Ten a year are needed of the base of a motor-driven slide with 26 mm of travel each way. From the middle of its underside, x along the travel, two 9 mm guide rails, 100 mm long with M3 screws every 20 mm, lie at y ±23 and z 26, a screw bearing housing takes M4 screws at x 62, y ±19.5, a nut carrier 24 mm wide hangs down between the rails to z 22, over 8 mm high limit switches on M3 screws at x ±66, end plates 220 mm apart take M4 screws at y ±28, z 12, and 5 mm stop pins at x ±49.5, y ±31 share 590 N in a stall. Tongues 25.9 mm wide centre the housing and the end plates between the rails: the housing's reaches from z 26 down to z 23, and the end plates' lie from z 13 to 16 and reach 3 mm into the base. The base sits on M4 threads, 65 mm square about x 25, and on two 4 mm dowels at x −5 and 55 that stand 6 mm proud.

The rails have to be straight and parallel, so I mill the base from solid 6061, 220 × 76 × 27.5 mm. Each rail lies against a shoulder 1.5 mm high, and both shoulders are cut in the same clamping as the rails' seats. Parallelism then comes from the machine and not from the fitter.

A channel 26 mm wide runs the full length between the rails. It gives the 24 mm nut carrier 1 mm each side, and the 25.9 mm tongues of housing and end plates 0.1 mm of play in all. Its floor at 13 mm lets the 8 mm switches pass under the carrier with 1 mm to spare, and keeps 13 mm of metal for stiffness.

Of the two dowel holes underneath, one is reamed and the other is a slot 6 mm long in line with it. The pair fixes the angle without fighting over the distance. The mounting screws sink 9 mm, clear of the rails. The stop pins are pressed into holes through the full 26 mm, so they stand firm in a stall. Anodising comes before the pins, because the bath would eat the steel. The reamed holes and the slot are masked for it, so that the layer doesn't tighten their fits.

The part in FreeCAD (millimetres):

```python
"""Slide base."""

import FreeCAD as App
import Part
from FreeCAD import Vector

UP = Vector(0, 0, 1)
DOWN = Vector(0, 0, -1)
PITCH = {3: 0.5, 4: 0.7, 5: 0.8, 6: 1, 8: 1.25, 12: 1.75, 16: 1, 20: 1.5, 22: 1}
CLEAR = {3: 3.4, 4: 4.5, 5: 5.5, 6: 6.6, 8: 9, 12: 13.5}
COUNTERBORE = {3: 6, 4: 8, 5: 10, 6: 11, 8: 14}
DOWEL_GRIP = 0.02  # seats of pressed dowels are reamed so much under size
LOCATOR_D = 4
LOCATOR_SLIP = LOCATOR_D + 0.01
LOCATOR_SLOT_L, LOCATOR_SLOT_W, LOCATOR_SLOT_DEEP = 6, LOCATOR_D + 0.03, 7  # for the second dowel of a pair
LEAD_IN = 0.5
SLIDE_L = 220
SLIDE_W = 76
BASE_H = 26
MOUNT = 65
MOUNT_SHIFT = 25
TRAVEL = 26  # to the stop pins; the limit switches trip 1 mm before
CHANNEL_W = 26
CHANNEL_Z = 13
RAIL_Y = 23
RAIL_L = 100
RAIL_PITCH = 20
RAIL_W = 9
RAIL_SHOULDER = 1.5
LOCATOR_SPAN = 60
SADDLE_L = 42
HOUSING_X = 55
HOUSING_T = 14
HOUSING_SCREW = 19.5
STOP_PIN_D = 5
STOP_PIN_Y = 31
SENSOR_X = 66
END_SCREWS = [(-28, 12), (28, 12)]
STOP_PIN_SEAT = STOP_PIN_D - DOWEL_GRIP


def grid(dx, dy, x=0, y=0):
    """The corners of a rectangle about x, y."""
    return [(x + i * dx / 2, y + j * dy / 2) for i in (-1, 1) for j in (-1, 1)]


def on_x(x, points):
    return [Vector(x, y, z) for y, z in points]


def on_z(z, points):
    return [Vector(x, y, z) for x, y in points]


STOP_PINS = grid(SADDLE_L + 2 * TRAVEL + STOP_PIN_D, 2 * STOP_PIN_Y)
RAIL_HOLES = [(k * RAIL_PITCH, s * RAIL_Y) for s in (-1, 1) for k in range(-2, 3)]
HOUSING_HOLES = [(HOUSING_X + HOUSING_T / 2, s * HOUSING_SCREW) for s in (-1, 1)]
BASE_HOLES = grid(MOUNT, MOUNT, MOUNT_SHIFT)
BASE_DOWELS = [(MOUNT_SHIFT + s * LOCATOR_SPAN / 2, 0) for s in (-1, 1)]


def block(xs, ys, zs):
    return Part.makeBox(xs[1] - xs[0], ys[1] - ys[0], zs[1] - zs[0], Vector(xs[0], ys[0], zs[0]))


def drill(d, depth, points, way=UP):
    """Holes from a face that looks along way."""
    return [Part.makeCylinder(d / 2, depth, p, way * -1) for p in points]


def tap(d, depth, points, way=UP):
    """Blind threads, with the core drilled three pitches deeper."""
    core = drill(round(d - PITCH[d] + 0.01, 1), depth + 3 * PITCH[d], points, way)
    return core + drill(d, depth, points, way)


def counterbore(d, depth, sink, points, way=UP):
    return drill(CLEAR[d], depth, points, way) + drill(COUNTERBORE[d], sink, points, way)


def seat(d, depth, point, way=UP):
    """A fitted bore with a lead-in."""
    lead_in = Part.makeCone(d / 2 + LEAD_IN, d / 2, LEAD_IN, point, way * -1)
    return drill(d, depth, [point], way) + [lead_in]


def locator_seats(depth, pair):
    """In an underside, a reamed hole for one dowel and a blind slot in line with it for the other."""
    hole, far = on_z(0, pair)
    r = LOCATOR_SLOT_W / 2
    x = LOCATOR_SLOT_L / 2 - r
    slot = Part.Wire([
        Part.LineSegment(far + Vector(-x, -r, 0), far + Vector(x, -r, 0)).toShape(),
        Part.Arc(far + Vector(x, -r, 0), far + Vector(x + r, 0, 0), far + Vector(x, r, 0)).toShape(),
        Part.LineSegment(far + Vector(x, r, 0), far + Vector(-x, r, 0)).toShape(),
        Part.Arc(far + Vector(-x, r, 0), far + Vector(-x - r, 0, 0), far + Vector(-x, -r, 0)).toShape(),
    ])
    return seat(LOCATOR_SLIP, depth, hole, DOWN) + [Part.Face(slot).extrude(UP * LOCATOR_SLOT_DEEP)]


base = block((-SLIDE_L / 2, SLIDE_L / 2), (-SLIDE_W / 2, SLIDE_W / 2), (0, BASE_H))
shoulder_y = RAIL_Y - RAIL_W / 2  # both rails lie against this shoulder
base = base.fuse(block((-RAIL_L / 2, RAIL_L / 2), (-shoulder_y, shoulder_y), (BASE_H, BASE_H + RAIL_SHOULDER)))

cuts = [block((-SLIDE_L / 2, SLIDE_L / 2), (-CHANNEL_W / 2, CHANNEL_W / 2), (CHANNEL_Z, BASE_H + RAIL_SHOULDER))]
cuts += locator_seats(CHANNEL_Z, BASE_DOWELS)
cuts += tap(3, 7, on_z(BASE_H, RAIL_HOLES))
cuts += tap(4, 10, on_z(BASE_H, HOUSING_HOLES))
cuts += tap(3, 7, [Vector(s * SENSOR_X, 0, CHANNEL_Z) for s in (-1, 1)])
cuts += counterbore(4, BASE_H, 9, on_z(BASE_H, BASE_HOLES))
for point in on_z(BASE_H, STOP_PINS):
    cuts += seat(STOP_PIN_SEAT, BASE_H, point)
for s in (-1, 1):
    cuts += tap(4, 12, on_x(s * SLIDE_L / 2, END_SCREWS), Vector(s, 0, 0))

for tool in cuts:
    base = base.cut(tool)

result = base.removeSplitter()
Part.show(result)
```
